- Two of these stand upright, one each side of the pilot's camera in a quadcopter's nose, and let it tilt.
- Datum: the camera's pivot; distances are rearward and upward.
- Camera: 19 mm wide, 6 g, with an M2 thread at the pivot and another 6.2 mm above it when level. It must tilt from level to 50 degrees up, stop at both ends, and stay where it is set.
- Floor plate 19.5 mm below the pivot, deck 15.5 mm above. Pillars hold them 35 mm apart.
- Both have slots of 4.1 x 2.1 mm, centred 4.5 mm ahead of the pivot and 24 mm behind it. The deck is 2 mm thick, the floor plate 2.5 mm.
- Pillars limit the length: 11 mm ahead of the pivot and 31 mm behind.
- Load: 10 g manoeuvres, frequent crashes. 4,000 a year.

Flat sides with slots above and below suit a plate that simply plugs in. I rout it from 2 mm phenolic laminate, the thickness that the slots take, and one drawing serves both sides.

Each edge has two tabs, 4 mm long and 1.8 mm high, so they stay inside the 2 mm deck. Small reliefs at their roots give the cutter room, and the shoulders seat fully. The plate measures 35.08 mm from shoulder to shoulder, 0.04 mm more than the pillars at each end. Tightening the pillars' screws therefore clamps it, and it cannot rattle as long as plate and pillars together stray by less than that 0.08 mm. A router's usual 0.1 mm is too much, so the plate's height needs ±0.05 mm and the pillars' length ±0.03 mm.

The pivot hole is 2.2 mm. Above it an arc slot of 6.2 mm radius spans 48 degrees between end centres; the M2 screw's play in it makes up the full 50. Its ends are the stops. Tightening the screws pinches the camera, and friction holds the angle.

Two windows save mass, and the outline is 38.5 mm long, clear of the pillars.

CAD program (CadQuery, mm):

```python
"""Camera plate. Drawn flat: x runs rearward and y up. The camera's pivot is at (-59.5, 26.5), not at the origin."""

import math
import cadquery as cq

PLATE_T = 2
ARM_Z = 7  # top of the floor plate
STANDOFF_L = 35
TOP_Z = ARM_Z + STANDOFF_L
M2_CLEAR = 2.2
CAMERA_X, CAMERA_Z = -59.5, 26.5
CAMERA_TILT_MOST = 50
GUIDE_R = 6.2  # pivot to the arc slot
TABS_X, TAB_L, TAB_H = (-64, -35.5), 4, 1.8
TAB_NOTCH = 1.7  # room for the cutter at each tab's root
CAGE_PINCH = 0.04  # each shoulder stands proud of the standoffs, so their screws clamp the camera plates
RELIEF_X, RELIEF_H = (-59.5, -40), 0.9


def outline(corners):
    """A closed wire through corners (x, y, radius), each rounded by its radius."""
    points, ends = [cq.Vector(c[0], c[1]) for c in corners], []
    wire = cq.Workplane("XY")
    for k, (point, corner) in enumerate(zip(points, corners)):
        radius = corner[2] if len(corner) > 2 else 0
        back, on = (points[k - 1] - point).normalized(), (points[(k + 1) % len(points)] - point).normalized()
        half = back.getAngle(on) / 2
        start, end = point + back * (radius / math.tan(half)), point + on * (radius / math.tan(half))
        ends.append((start, end))
        wire = wire.lineTo(start.x, start.y) if k else wire.moveTo(start.x, start.y)
        if radius:
            middle = point + (back + on).normalized() * (radius * (1 / math.sin(half) - 1))
            wire = wire.threePointArc((middle.x, middle.y), (end.x, end.y))
    for k in range(len(points)):
        assert (ends[k][0] - ends[k - 1][1]).dot(points[k] - points[k - 1]) > 0, f"radii too large at {corners[k]}"
    return wire.close()


def tabbed_edge(level, way):
    """An edge of the camera plate, front to rear: two tabs, with a relief at each root and a long one between them."""
    corners, dip = [], level - way * RELIEF_H
    for x in TABS_X:
        a, b = x - TAB_L / 2, x + TAB_L / 2
        corners.append([(a - TAB_NOTCH, level), (a - TAB_NOTCH, dip, 0.8), (a, dip, 0.8), (a, level + way * TAB_H, 0.4),
                        (b, level + way * TAB_H, 0.4), (b, dip, 0.8), (b + TAB_NOTCH, dip, 0.8), (b + TAB_NOTCH, level)])
    return corners[0] + [(RELIEF_X[0], level), (RELIEF_X[0] + 1, dip, 1), (RELIEF_X[1] - 1, dip, 1), (RELIEF_X[1], level)] + corners[1]


def around_pivot(radius, angle):
    """The point at a radius and an angle (degrees) from the camera's pivot."""
    return (CAMERA_X + radius * math.cos(math.radians(angle)), CAMERA_Z + radius * math.sin(math.radians(angle)))


low, high = ARM_Z - CAGE_PINCH, TOP_Z + CAGE_PINCH
front = [(-69, low), (-68.6, 12, 8), (-62.6, 31, 3), (-68.8, 35.3, 2.5), (-69, high)]
rear = [(-30.5, high), (-30.5, 34, 6), (-35.8, 19.5, 5), (-30.5, 14.3, 3), (-30.5, low)]
upper_window = [(-50.4, 33.8, 1.4), (-39.8, 34, 1.4), (-42, 29.8, 4), (-45.2, 27.8, 2.5), (-48.4, 30, 4)]
lower_window = [(-58, 14.5, 1.6), (-43.4, 14.5, 1.6), (-45.8, 19.8, 6), (-50.6, 23.4, 2.5), (-55.2, 20.4, 5)]

first, last = 89, 89 + 2 - CAMERA_TILT_MOST
middle = (first + last) / 2
inner, outer = GUIDE_R - M2_CLEAR / 2, GUIDE_R + M2_CLEAR / 2
guide = (
    cq.Workplane("XY")
    .moveTo(*around_pivot(outer, first))
    .threePointArc(around_pivot(outer, middle), around_pivot(outer, last))
    .tangentArcPoint(around_pivot(inner, last), relative=False)
    .threePointArc(around_pivot(inner, middle), around_pivot(inner, first))
    .tangentArcPoint(around_pivot(outer, first), relative=False)
    .close()
    .extrude(PLATE_T)
)

plate = (
    outline([*front, *tabbed_edge(high, 1), *rear, *tabbed_edge(low, -1)[::-1]])
    .extrude(PLATE_T)
    .cut(outline(upper_window).extrude(PLATE_T))
    .cut(outline(lower_window).extrude(PLATE_T))
    .cut(cq.Workplane("XY").pushPoints([(-36.2, 27.6), (-39.2, 22)]).slot2D(3.9, 2, -25).extrude(PLATE_T))
    .cut(guide)
    .cut(cq.Workplane("XY").center(CAMERA_X, CAMERA_Z).circle(M2_CLEAR / 2).extrude(PLATE_T))
)

result = plate
```
